We need the vertical shaft that joins a motion table's yoke to its bearings and direct-drive motor (25 N m peak), with wobble of arc seconds. Measured down from the yoke's seat, the yoke has a 60 H7 pilot bore above the seat, eight M8 screws on a 106 circle reaching 10 below it, and a 6 mm dowel at radius 53, midway between two of them. Two bearings of 80 bore and 22 width, with a 37 spacer between, start at 22; a KM16 nut (M80 x 2, 15 wide) follows at 103 and clamps with 12 kN. The motor's hub, bored 74, seats at 129 with six M4 and a 4 mm dowel on a 62 circle, the dowel midway between two screws. A fixed collar around the shaft is bored 126 down to 12, then 93 down to 20. A 25 mm slip ring and its cables run up the middle. The shaft carries about 100 kg, and 500 N sideways 270 above the seat; 30 are made a year.

Running truth decides this part. At the upper bearing's middle, 33 below the seat, the sideways push gives 500 x 303 = 151,500 N mm. On an 80 journal with a 50 bore that is only 3.6 MPa.

I turn it from heat-treated 42CrMo4 bar. Pilot, flange face, bearing shoulder and journal are then ground in one holding, so no re-chucking error comes between yoke and bearings.

The flange is 124 across and 11 thick, which holds the 10 mm of M8 thread and leaves 1 to the collar all round. A 92 shoulder locates the upper inner ring. Below the journal come the M80 x 2 thread, with a 76 relief groove where the grinding ends, and a 73.97 pilot for the hub. The 50 bore runs right through, so the slip ring nests inside and cables rise to the yoke without passing outside the bearings.

The model, in CadQuery:

```python
"""Azimuth shaft. z runs downward: the yoke's seat is at z = -149, the hub's at z = -20.

BOTTOM_Z, AZIMUTH_DECK, UPPER_BEARING_TOP and YOKE_Z are heights above the base's underside; z = 0 lies at AZIMUTH_DECK.
"""

import math
import cadquery as cq

PILOT = 0.03  # play of a centring spigot
TIGHT = 0.02  # a dowel's interference
LEAD = 0.5  # lead-in chamfer
REAM = 0.2  # a reamed hole is drilled so much smaller
PITCH = {3: 0.5, 4: 0.7, 5: 0.8, 6: 1, 8: 1.25, 10: 1.5}
CORE = {3: 2.5, 4: 3.3, 5: 4.2, 6: 5, 8: 6.8, 10: 8.5}
POINT = 140  # carbide drills
RUN_ON = 3  # pitches of core hole under a blind thread


def polar(r, angle):
    return (r * math.cos(math.radians(angle)), r * math.sin(math.radians(angle)))


def circle(pcd, count, start=0):
    return [polar(pcd / 2, start + 360 * k / count) for k in range(count)]


ROOM = 21  # from z = 0 down to the base's bottom cover
STACK_END = -10
SHAFT_END = -20
LARGE_BEARING = (80, 125, 22)  # 7016
LARGE_NUT = (80, 2, 105, 95, 15)  # KM16
AZIMUTH_STACK = 20
LARGE_NUT_SEAT = STACK_END - AZIMUTH_STACK - 1 - LARGE_NUT[4]
LARGE_SHOULDER = 92
LARGE_END = 74
LARGE_WIRE_BORE = 50
LARGE_HUB_PCD = 62
HUB_DOWEL_AT = 30
HUB_THREAD = 10
SMALL_DOWEL, LARGE_DOWEL = (4, 10), (6, 16)
BOTTOM_Z = 19
AZIMUTH_DECK = BOTTOM_Z + ROOM
UPPER_BEARING_TOP = 167
YOKE_Z = 189
FLANGE_D, FLANGE_T, YOKE_PILOT, PILOT_LONG = 124, 11, 60, 5
YOKE_SCREWS, YOKE_DOWEL = circle(106, 8, 22.5), (53, 0)


def shaft_end(bearing, nut, seat, end):
    """From the journal outward: locknut thread, then the hub's pilot."""
    top = seat + nut[4] + LEAD
    return [(bearing[0], top, nut[1] * 0.8), (end - PILOT, top), (end - PILOT, SHAFT_END, LEAD)]


def relief(nut, seat):
    """Groove between the ground journal and the thread: diameter, from, to."""
    return (nut[0] - 2 * nut[1], seat - 3, seat + 1)


def shaft(seat, pilot, pilot_long, flange, flange_t, shoulder, shoulder_end, bearing, nut, nut_seat, end, bore, play=PILOT):
    """Pilot, flange face, bearing shoulder and journal are ground in one holding, and run true to each other within 0.002."""
    outside = [(pilot - play, seat - pilot_long, LEAD), (pilot - play, seat), (flange, seat, LEAD), (flange, seat + flange_t, LEAD),
               (shoulder, seat + flange_t, -1), (shoulder, shoulder_end, LEAD), (bearing[0], shoulder_end), *shaft_end(bearing, nut, nut_seat, end)]
    return outside, [(bore, seat - pilot_long, 1), (bore, SHAFT_END, LEAD)]


AZIMUTH_SHAFT = shaft(AZIMUTH_DECK - YOKE_Z, YOKE_PILOT, PILOT_LONG, FLANGE_D, FLANGE_T, LARGE_SHOULDER, AZIMUTH_DECK - UPPER_BEARING_TOP,
                      LARGE_BEARING, LARGE_NUT, LARGE_NUT_SEAT, LARGE_END, LARGE_WIRE_BORE)


def section(outside, inside):
    rows = outside + inside[::-1]
    points = [(row[0] / 2, row[1]) for row in rows]
    half = cq.Sketch().polygon(points + points[:1])
    for d, z, edge in (row for row in rows if len(row) > 2):
        corner = half.reset().vertices(cq.selectors.NearestToPointSelector((d / 2, z, 0)))
        corner.chamfer(edge) if edge > 0 else corner.fillet(-edge)
    return half.reset()


def band(inner, outer, z0, z1):
    return cq.Workplane("XY", origin=(0, 0, z0)).circle(outer / 2).circle(inner / 2).extrude(z1 - z0)


def cone(d):
    """Height of a drill's point."""
    return d / 2 / math.tan(math.radians(POINT / 2))


def hole_form(*rows):
    points = [(d / 2, z) for d, z in rows] + [(0, 0), (0, rows[0][1] - cone(rows[0][0]))]
    return cq.Workplane("XZ").polyline(points).close().revolve(360, (0, 0, 0), (0, 1, 0)).val()


def on(z, points, form, down=False):
    """Hole forms on a face square to the axis; they go into the face toward -z, or toward +z if down is set."""
    places = [cq.Location((x, y, z), (180 if down else 0, 0, 0)) for x, y in points]
    return cq.Workplane("XY").pushPoints(places).eachpoint(lambda place: form.moved(place), True)


def tapped(size, depth):
    floor = -depth - RUN_ON * PITCH[size]
    return hole_form((CORE[size], floor), (CORE[size], -depth), (size, -depth), (size, 0))


def dowel_seat(dowel):
    reamed, depth = dowel[0] - TIGHT, dowel[1] / 2
    return hole_form((dowel[0] - REAM, -depth - 1), (dowel[0] - REAM, -depth), (reamed, -depth), (reamed, 0))


def under(points):
    """The yoke's points, seen from above, in the shaft's frame, whose z runs downward."""
    return [(-y, -x) for x, y in points]


def finish_shaft_end(piece, nut, seat, pcd):
    groove, z0, z1 = relief(nut, seat)
    return (
        piece.cut(band(groove, nut[0] + 1, z0, z1))
        .cut(on(SHAFT_END, circle(pcd, 6), tapped(4, HUB_THREAD)))
        .cut(on(SHAFT_END, [polar(pcd / 2, HUB_DOWEL_AT)], dowel_seat(SMALL_DOWEL)))
    )


seat = AZIMUTH_DECK - YOKE_Z
piece = cq.Workplane("XZ").placeSketch(section(*AZIMUTH_SHAFT)).revolve(360, (0, 0, 0), (0, 1, 0))
piece = finish_shaft_end(piece, LARGE_NUT, LARGE_NUT_SEAT, LARGE_HUB_PCD)
screws = cq.Workplane("XY", origin=(0, 0, seat)).pushPoints(under(YOKE_SCREWS)).circle(8 / 2).extrude(FLANGE_T)
piece = piece.cut(screws).cut(on(seat, under([YOKE_DOWEL]), dowel_seat(LARGE_DOWEL), down=True))

result = piece
```
